Tape reels stand side by side in a rack, each on two rows of rollers. The rollers let a reel turn as its tape is pulled, and keep it apart from the next.

- Each row runs on a fixed 6 mm steel rod, dry.
- Lanes are 13 mm apart, and each roller fills one lane; the next butts against it. Only four of a machine's 44 lanes are 18 mm apart, for 12 mm tape: there a nylon sleeve, 9 mm outside and 5 mm long, stands between the roller and what follows it.
- Reels are 178 mm in diameter and, in a 13 mm lane, up to 12 mm wide. The two rods are 106 mm apart, at one height.
- A full reel weighs about 0.2 kg, so that a roller carries 1.2 N.
- Up to 26 rollers stand in a row, with 3.5 mm of free length at its end for growth in damp air.
- Neighbouring reels must turn independently.
- Room air, no lubrication.
- 35,200 a year.

At 35,200 a year a moulding is the obvious choice, and the load of 1.2 N allows thin walls. PA6 runs dry on steel. It swells in damp air: a row of 26 is 338 mm long, and 1 % of that is 3.4 mm, just inside the 3.5 mm of free length.

The roller is a 9 mm hub, 13 mm long, with a 13 mm flange at one end. Only one flange is needed, because the next roller's flange closes the slot. It is 0.6 mm thick, which leaves 12.4 mm for a 12 mm reel, and stands 2 mm above the hub.

The bore is 6.2 mm at the flange and opens by 0.5° a side toward the other end, while the hub narrows by the same angle. Both leave the mould easily, and the wall stays between 1.2 and 1.4 mm. The gate lies on the flange's rim, which touches neither reel nor rod.

CAD program (CadQuery, mm):

```python
"""Reel roller. A reel's rim runs on the hub, and the flange parts it from the next; a spacer widens it for 12 mm tape."""

import math
import cadquery as cq


def tan(degrees):
    return math.tan(math.radians(degrees))


ROD_D = 6
NARROW = 13
SPOOL_D, SPOOL_HUB, SPOOL_FLANGE = 13, 9, 0.6  # slots 12.4 and 17.4 wide; for wider reels a row's collar is set back
DRAFT = 0.5

length = NARROW
bore = ROD_D / 2 + 0.1

# (radius, z), revolved about z
roller = (
    cq.Workplane("XZ")
    .polyline([
        (bore, 0),
        (SPOOL_D / 2, 0),
        (SPOOL_D / 2, SPOOL_FLANGE),
        (SPOOL_HUB / 2, SPOOL_FLANGE),
        (SPOOL_HUB / 2 - length * tan(DRAFT), length),
        (bore + length * tan(DRAFT), length),
    ])
    .close()
    .revolve(360, (0, 0, 0), (0, 1, 0))
)

result = roller
```
